Behind a robot's wrist the end of a small motor sticks out with its plugs. It needs a cap. Take the middle of the wrist's rear face as datum, y across and z up.

The face is flat for 75 mm in y and 68 mm in z, and lies 40 mm behind the axis on which the wrist pitches ±115°. Its opening runs from y −21 to 30 and z −21 to 21, and cables enter there. The motor, 40 mm square, stands 18.5 mm proud. Earth and clip screws at y −17, z 25.5 and y 12, z 26.5 stand up to 6 mm high. M3 threads, 6 mm deep, wait at y ±28.5, z ±24.5.

When the wrist pitches, the forearm's wall comes as close as 75 mm to the axis. Indoor use, 300 a year.

The cap must clear the motor inside and the forearm outside. It is 23 mm deep with a 2.5 mm skin, so its inside lies at 20.5 mm, 2 mm past the motor. Its far corner then swings at no more than √(63² + 31²) = 70 mm from the pitch axis, 5 mm clear of the forearm's wall.

The rim is 74 × 66 mm with 9 mm corners, which fills the flat face and surrounds the opening and both small screws. The sides lean in by only 2 mm: enough to leave the mould, and no loss of room for plugs and wires.

The screws stand in notches in the four corners, beside the motor. Each head sits on 3 mm of plastic at the floor of its notch, so a short M3 × 8 does, despite the depth. ABS, injection moulded in its final colour, gives notches and shell in one shot.

The notches are 6.8 mm wide at the floor and run out through the corners for the mould's sake. A closed round post would leave a slit between itself and the skin of its corner, 0.8 to 1 mm wide at the rim and closed 7 to 9 mm further up, and the steel that forms it would be a knife edge that soon breaks. The walls of a notch run into the skin instead, and leave no slit.

CAD program (build123d, mm):

```python
"""Wrist cover. Its rim lies on z = 0, centred on the brief's datum. Here x is the brief's y, y is the brief's z, and z points backward, away from the wrist."""

import math
from functools import cache
from types import SimpleNamespace as Sizes
from build123d import *

UPPER_ARM = 260
DRAFT = math.tan(math.radians(1.1))  # only a default of drafted(); the cover has MOULD_DRAFT
CLEAR = {2: 2.4, 3: 3.4, 4: 4.5, 5: 5.5}
BELT = {1: Sizes(teeth=48, span=49.5, wide=9), 2: Sizes(teeth=48, span=120, wide=9), 3: Sizes(teeth=40, span=147, wide=9),
        4: Sizes(teeth=32, span=49.5, wide=6), 5: Sizes(teeth=24, span=114, wide=6)}
SHOULDER_LOBES, SHOULDER_FLANKS = [(0, 59), (BELT[2].span, 52)], [110]
TABLE_COVER = (120, 112, 16)
ARM_MOTOR = UPPER_ARM - BELT[3].span
ARM_LOBES, ARM_FLANKS = [(0, 59), (ARM_MOTOR + 2, 52), (UPPER_ARM, 50)], [145, 400]
ELBOW_SIDE = 46
ELBOW_TOP = 46
ELBOW_UNDER = 78
ELBOW_COVER = 30
ELBOW_COVER_SCREWS = [(y, z) for y in (-37.5, 37.5) for z in (-69.5, 37.5)]
FORE_LOBES, FORE_FLANKS = [(0, 39), (131, 41)], [-780]
FORE_COVER_SCREWS = [(x, z) for x in (20, 128) for z in (-35, 35)]
WRIST_COVER = (74, 66, 23)
COVER_WALL, COVER_LAND, COVER_SEAT, COVER_POCKET, COVER_INSET, MOULD_DRAFT = 2.5, 1.6, 3, 6.4, 6, math.tan(math.radians(2))
SHOULDER_COVER, ARM_COVER, FORE_COVER = (19, 8), (19, 13), (11, 4)  # depth, and how far the wall leans in
SHOULDER_CREASE, ARM_CREASE, FORE_SCALLOPS = [(178, -104, 166)], [(15, -47, 85)], [(97, 149, 125), (97, -149, 125)]


def top(z):
    return Plane.XY.offset(z), Vector(0, 0, 1)


def on(side, points, lift=0):
    """Places on a side, with their Z along the side's way out."""
    plane, out = side
    return [Plane(plane.from_local_coords(p) + out * lift, plane.x_dir, out).location for p in points]


def polar(radius, angle, centre=(0, 0)):
    return centre[0] + radius * math.cos(math.radians(angle)), centre[1] + radius * math.sin(math.radians(angle))


def corners(wide, high, centre=(0, 0)):
    return [(centre[0] + u * wide / 2, centre[1] + v * high / 2) for u in (-1, 1) for v in (-1, 1)]


SHOULDER_SCREWS = [(u, s * (r - COVER_INSET)) for u, r in SHOULDER_LOBES for s in (1, -1)]
ARM_SCREWS = [(u, s * (r - COVER_INSET)) for u, r in ARM_LOBES[1:] for s in (1, -1)]
TABLE_COVER_SCREWS = corners(TABLE_COVER[0] - 14, TABLE_COVER[1] - 14)
WRIST_COVER_SCREWS = corners(WRIST_COVER[0] - 17, WRIST_COVER[1] - 17)


def lobes(circles, flanks, grow=0):
    """Round lobes (x, radius) in a row, joined by tangent arcs: a positive flank radius is a waist, a negative one a belly."""
    arcs = []
    for (x0, r0), (x1, r1), flank in zip(circles, circles[1:], flanks):
        a, b, span = abs(flank + r0), abs(flank + r1), x1 - x0
        along = (a * a - b * b + span * span) / (2 * span)
        centre = Vector(x0 + along, math.copysign(math.sqrt(a * a - along * along), flank))
        ends = [Vector(x, 0) + (centre - Vector(x, 0)).normalized() * math.copysign(r + grow, flank) for x, r in ((x0, r0), (x1, r1))]
        arcs.append((ends[0], centre + ((ends[0] + ends[1]) / 2 - centre).normalized() * abs(flank - grow), ends[1]))
    joints = [(a[2], Vector(x, 0) + ((a[2] + b[0]) / 2 - Vector(x, 0)).normalized() * (r + grow), b[0]) for a, b, (x, r) in zip(arcs, arcs[1:], circles[1:])]
    flip = lambda p: Vector(p.X, -p.Y)
    with BuildSketch() as outline:
        with BuildLine():
            for arc in arcs + joints:
                ThreePointArc(*arc)
                ThreePointArc(*map(flip, arc))
            ThreePointArc(arcs[0][0], (circles[0][0] - circles[0][1] - grow, 0), flip(arcs[0][0]))
            ThreePointArc(arcs[-1][2], (circles[-1][0] + circles[-1][1] + grow, 0), flip(arcs[-1][2]))
        make_face()
    return outline.face()


def rounded(points, radius, grow=0):
    """A polygon, counter-clockwise, with its sides moved out by grow and its corners rounded (one radius, or one for each)."""
    radii = radius if isinstance(radius, (list, tuple)) else [radius] * len(points)
    points, bends = [Vector(p) for p in points], []
    for a, b, c, r in zip(points[-1:] + points, points, points[1:] + points[:1], radii):
        u, v = (b - a).normalized(), (c - b).normalized()
        turn = math.atan2(u.cross(v).Z, u.dot(v))
        out = Vector(u.Y + v.Y, -u.X - v.X).normalized()
        b, r = b + out * (grow / math.cos(turn / 2)), r + grow * math.copysign(1, turn)
        reach = r * abs(math.tan(turn / 2))
        bends.append((b - u * reach, b - out * math.copysign(r / math.cos(turn / 2) - r, turn), b + v * reach))
    with BuildSketch() as outline:
        with BuildLine():
            for bend, after in zip(bends, bends[1:] + bends[:1]):
                ThreePointArc(*bend)
                Line(bend[2], after[0])
        make_face()
    return outline.face()


def box(x0, x1, y0, y1, radius, grow=0):
    return rounded([(x0, y0), (x1, y0), (x1, y1), (x0, y1)], radius, grow)


def centred(wide, high, radius, grow=0, centre=(0, 0)):
    return box(centre[0] - wide / 2, centre[0] + wide / 2, centre[1] - high / 2, centre[1] + high / 2, radius, grow)


def slot(wide, long, centre, angle=0):
    with BuildSketch() as outline:
        with Locations(centre):
            SlotOverall(long, wide, rotation=angle)
    return outline.face()


def shoulder_outline(grow=0):
    return lobes(SHOULDER_LOBES, SHOULDER_FLANKS, grow)


def fore_outline(grow=0):
    return lobes(FORE_LOBES, FORE_FLANKS, grow)


def drafted(side, outline, start, end, parting, grow=0, draft=DRAFT):
    """A prism from one level of a side to another. outline(grow) is its section at the parting, from which it narrows both ways."""
    levels = sorted({start, end} | ({parting} if min(start, end) < parting < max(start, end) else set()))
    return Solid.make_loft([(side(h)[0] * outline(grow - draft * abs(h - parting))).outer_wire() for h in levels], ruled=True)


def softened(solid, side, radius):
    """The solid with the edges of its face on that side rounded."""
    plane = side[0]
    return solid.fillet(radius, [e for e in solid.edges() if all(abs(plane.to_local_coords(e @ t).Z) < 1e-4 for t in (0, 0.5, 1))])


def turned(profile):
    """A solid about Z from its (radius, z) outline."""
    return Solid.revolve(Face(Wire.make_polygon([(r, 0, z) for r, z in profile])), 360, Axis.Z)


def holes(side, points, profile):
    add([place * turned([(0, 0), *profile]) for place in on(side, points)], mode=Mode.SUBTRACT)


def arm_cover_outline(grow=0):
    return lobes([(u - ARM_MOTOR, r) for u, r in ARM_LOBES[1:]], ARM_FLANKS[1:], grow)


NOTCHED = ("turntable", "elbow", "wrist")
ARM_COVER_SCREWS = [(u - ARM_MOTOR, v) for u, v in ARM_SCREWS]
COVERS = {  # outline, (depth, lean), screws, round steps in the face, their depth
    "left shoulder": (shoulder_outline, SHOULDER_COVER, SHOULDER_SCREWS, SHOULDER_CREASE, 0.7),
    "right shoulder": (shoulder_outline, SHOULDER_COVER, SHOULDER_SCREWS, [], 0),
    "left upper arm": (arm_cover_outline, ARM_COVER, ARM_COVER_SCREWS, ARM_CREASE, 0.5),
    "right upper arm": (arm_cover_outline, ARM_COVER, ARM_COVER_SCREWS, [], 0),
    "forearm": (fore_outline, FORE_COVER, FORE_COVER_SCREWS, FORE_SCALLOPS, 1),
    "turntable": (lambda g: centred(*TABLE_COVER[:2], 9, g), (TABLE_COVER[2], 2), TABLE_COVER_SCREWS, [], 0),
    "elbow": (lambda g: box(1 - ELBOW_SIDE, ELBOW_SIDE - 1, 1 - ELBOW_UNDER, ELBOW_TOP - 1, 12, g), (ELBOW_COVER, 6), ELBOW_COVER_SCREWS, [], 0),
    "wrist": (lambda g: centred(*WRIST_COVER[:2], 9, g), (WRIST_COVER[2], 2), WRIST_COVER_SCREWS, [], 0)}


def dome(outline, depth, lean, wall=0):
    """Rises from an upright land at the rim, and leans in from there. wall: how far it lies inside the cover's skin."""
    slope = lean / (depth - COVER_LAND)
    inset = wall * math.hypot(1, slope)
    rows = [(0, inset), (COVER_LAND, inset + MOULD_DRAFT * COVER_LAND), (depth - wall, inset + lean - slope * wall)]
    return softened(Solid.make_loft([(Pos(0, 0, z) * outline(-g)).outer_wire() for z, g in rows], ruled=True), top(depth - wall), 1.2 if wall else 3)


def step_in(x, y, r, level, step):
    return Pos(x, y) * turned([(0, level - step), (r - step, level - step), (r + step, level + step), (0, level + step)])


def notches(screws, r, low, high):
    """Screw pockets that run out to a cover's corners."""
    ways = [math.degrees(math.atan2(math.copysign(1, y), math.copysign(1, x))) for x, y in screws]
    return [drafted(top, lambda g: slot(2 * (r + g), 2 * (r + g) + 20, polar(10, way, p), way), low, high, low, 0, -MOULD_DRAFT) for p, way in zip(screws, ways)]


@cache
def cover_skin(name):
    """A cover as a solid lump, with its steps and screw pockets."""
    outline, (depth, lean), screws, steps, step = COVERS[name]
    with BuildPart() as skin:
        add(dome(outline, depth, lean))
        for x, y, r in steps:
            add(step_in(x, y, r, depth, step), mode=Mode.SUBTRACT)
        r, hole = COVER_POCKET / 2, CLEAR[3] / 2
        holes(top(0), screws, [(hole, 0), (hole + MOULD_DRAFT * COVER_SEAT, COVER_SEAT), (r, COVER_SEAT), (r + MOULD_DRAFT * depth, depth + COVER_SEAT), (0, depth + COVER_SEAT)])
        if name in NOTCHED:
            add(notches(screws, r + 0.2, COVER_SEAT, depth + 1), mode=Mode.SUBTRACT)
    return skin.part


@cache
def cover_room(name):
    outline, (depth, lean), screws, steps, step = COVERS[name]
    r = COVER_POCKET / 2 + 1.8
    with BuildPart() as room:
        add(dome(outline, depth, lean, COVER_WALL))
        for x, y, radius in steps:
            add(step_in(x, y, radius + 1, depth - COVER_WALL, step), mode=Mode.SUBTRACT)
        if name in NOTCHED:
            add(notches(screws, r + 0.2, 0, depth), mode=Mode.SUBTRACT)
        else:
            holes(top(0), screws, [(r, 0), (r + MOULD_DRAFT * depth, depth), (0, depth)])
    return room.part


name = "wrist"

with BuildPart() as shell:
    add(cover_skin(name))
    add(cover_room(name), mode=Mode.SUBTRACT)

result = shell.part
```
